A 16 A outdoor plug needs one rigid insulating piece that holds its three brass pins true and keeps their wiring apart while hot plastic is moulded round it. Measured back from its front face, the pins stand on a 17.5 mm circle at 30° and 150° (live, 5 mm) and 270° (earth, 7 mm); each has a knurled seat, 0.2 mm over its shank, up to 7 mm, then a collar 1.8 mm over its shank, and a crimp that ends at 15.5 mm, from where 3.7 mm cores converge on a 9.6 mm jacket cut at 47 mm. The plug's body will grip the rim inside a flange 48 mm across and 3 mm deep, and an 80 N tug on the cord may fall on a single pin.

The piece carries live pins and must stay stiff in hot melt, so it is injection moulded in flame-retardant PA6 with 30% glass. The disc is 3 mm thick and 36 mm across, stepped down to 33 for its front half; the body closes over the step and locks it both ways.

Bosses 4 mm high bring each hole to the 7 mm that the seats need. The holes are 5.15 and 7.15 mm, 0.05 under the seats before the knurl bites, and countersunk to lead them in. If one live collar takes all 80 N, it bears on π/4 × (6.8² - 5.8²) = 9.9 mm², or 8 MPa.

Three walls between the pins run 30 mm back. They shrink from 14 to 2.5 mm in reach as the cores converge, and from 1.8 to 1.1 mm in thickness. Everything draws along the axis, so a plain two-part tool will do.

The model, in build123d:

```python
"""Pin carrier, with z running back from the plug's mouth: the carrier's front face is at z = 37."""

from functools import cache
from math import cos, radians, sin
from build123d import *

DRAFT = 0.6
SHROUD_L = 37
PIN_CIRCLE, PIN_ANGLES = 17.5, {"L": 150, "N": 30, "PE": 270}
LIVE_D = 5
LIVE_TIP = 0.5
EARTH_D = 7
EARTH_TIP = 0
CARRIER_D, CARRIER_T, BOSS_WALL, BOSS_END = 36, 3, 1.7, 44  # the flange leaves 6 mm of body round the rim
CARRIER_FACE, CARRIER_STEP = 33, SHROUD_L + 1.5  # the body's lip closes over the step
CARRIER_BACK = SHROUD_L + CARRIER_T
FIN = [(CARRIER_BACK, 14, 1.8), (54, 13.5, 1.5), (70, 2.5, 1.1)]  # z, reach, thickness
SEAT_OVER = 0.2
SEAT_GRIP = 0.05


def polar(r, angle):
    return r * cos(radians(angle)), r * sin(radians(angle))


PINS = {net: polar(PIN_CIRCLE / 2, angle) for net, angle in PIN_ANGLES.items()}
PIN_SIZES = {"L": (LIVE_D, LIVE_TIP), "N": (LIVE_D, LIVE_TIP), "PE": (EARTH_D, EARTH_TIP)}


def turned(*outline):
    """A solid of revolution about z, closed on the axis at both ends of the outline."""
    with BuildPart() as solid:
        with BuildSketch(Plane.XZ) as section:
            Polygon((0, outline[0][1]), *[corner[:2] for corner in outline], (0, outline[-1][1]), align=None)
            for r, z, radius in (corner for corner in outline if len(corner) == 3):
                fillet(section.vertices().sort_by_distance((r, z, 0))[0], radius)
        revolve(axis=Axis.Z)
    return solid.part


def carrier_disc():
    return turned((CARRIER_FACE / 2, SHROUD_L), (CARRIER_FACE / 2, CARRIER_STEP), (CARRIER_D / 2, CARRIER_STEP), (CARRIER_D / 2, CARRIER_BACK, 0.8))


@cache
def make_pin_carrier():
    with BuildPart() as carrier:
        add(carrier_disc())
        # three walls that part the crimps and cores
        with BuildPart(mode=Mode.PRIVATE) as fin:
            for z, reach, thickness in FIN:
                with BuildSketch(Plane.XY.offset(z)):
                    Rectangle(reach, thickness, align=(Align.MIN, Align.CENTER))
            loft(ruled=True)
        with PolarLocations(0, 3, start_angle=90):
            add(fin.part)
        for net, (d, _) in PIN_SIZES.items():
            with BuildSketch(Plane((*PINS[net], CARRIER_BACK))):
                Circle(d / 2 + BOSS_WALL)
            extrude(amount=BOSS_END - CARRIER_BACK, taper=DRAFT)
            with Locations((*PINS[net], BOSS_END)):
                CounterSinkHole((d + SEAT_OVER - SEAT_GRIP) / 2, d / 2 + 0.4)
    return carrier.part


result = make_pin_carrier()
```
